A small flying toy has a hollow neck that holds its turning mast. This part guides the mast at the neck's top and closes the view into the neck.

Measured from the neck's top face, on the mast's axis:
- Neck: bore 3.65 mm, 3 mm deep, with a 0.2 mm chamfer; 5.3 mm outside.
- Mast: steel tube, 2.4 ±0.014 mm, at up to 3,500 rpm. Another bearing holds it about 20 mm lower.
- Ball shell: its 3.8 mm opening lies around the part, from about 1.1 to 2.0 mm up. The part should show above it.
- Rotor hub: turns 13.6 mm up.
- Load: light in flight; about 30 N sideways when the toy falls on its top loop.
- Quantity: 300,000 a year, for a cheap toy used indoors.

The load is light except in a fall, so a moulded nylon bearing is enough here and costs less than a turned one. Even 30 N on 2.4 x 6.1 mm is only 2 MPa.

The spigot is 3.7 mm across and 3 mm long, which makes it 0.05 mm tight in the neck. A 5 mm flange, 0.6 mm thick, stops it on the neck's top and stays under the ball's shell. Above the flange the same 3.7 mm diameter passes the shell's opening and ends 3.1 mm up, 1 mm above the ball.

The bore is 2.5 mm, 0.1 mm over the tube, which leaves room for the press to close it a little. Both its mouths are chamfered, so the tube enters easily. The mould parts in the flange, and the gate sits on the flange's edge, out of sight.

The part in build123d (millimetres):

```python
"""Mast collar."""

from build123d import *

ABOVE = (Align.CENTER, Align.CENTER, Align.MIN)
PLAY = 0.1
LEAD_IN = 0.2
COLLAR_D, COLLAR_TOP, COLLAR_SPIGOT, COLLAR_FLANGE_D, COLLAR_FLANGE = 3.7, 51, 3, 5, 0.6
TUBE_D = 2.4
PLATE_Z = 26
NECK_TOP = 21.9


def bore_with_lead_in(d, low, high):
    """A through bore along z, chamfered at both mouths."""
    r, c = d / 2, LEAD_IN / 2
    with BuildPart() as bore:
        with BuildSketch(Plane.XZ):
            Polygon((0, low), (r + c, low), (r, low + c), (r, high - c), (r + c, high), (0, high), align=None)
        revolve(axis=Axis.Z)
    return bore.part


top = COLLAR_TOP - PLATE_Z - NECK_TOP
with BuildPart() as collar:
    with Locations((0, 0, -COLLAR_SPIGOT)):
        Cylinder(COLLAR_D / 2, COLLAR_SPIGOT + top, align=ABOVE)
    chamfer(collar.edges().filter_by(GeomType.CIRCLE), LEAD_IN * 0.75)
    Cylinder(COLLAR_FLANGE_D / 2, COLLAR_FLANGE, align=ABOVE)
    add(bore_with_lead_in(TUBE_D + PLAY, -COLLAR_SPIGOT, top), mode=Mode.SUBTRACT)

result = collar.part
```
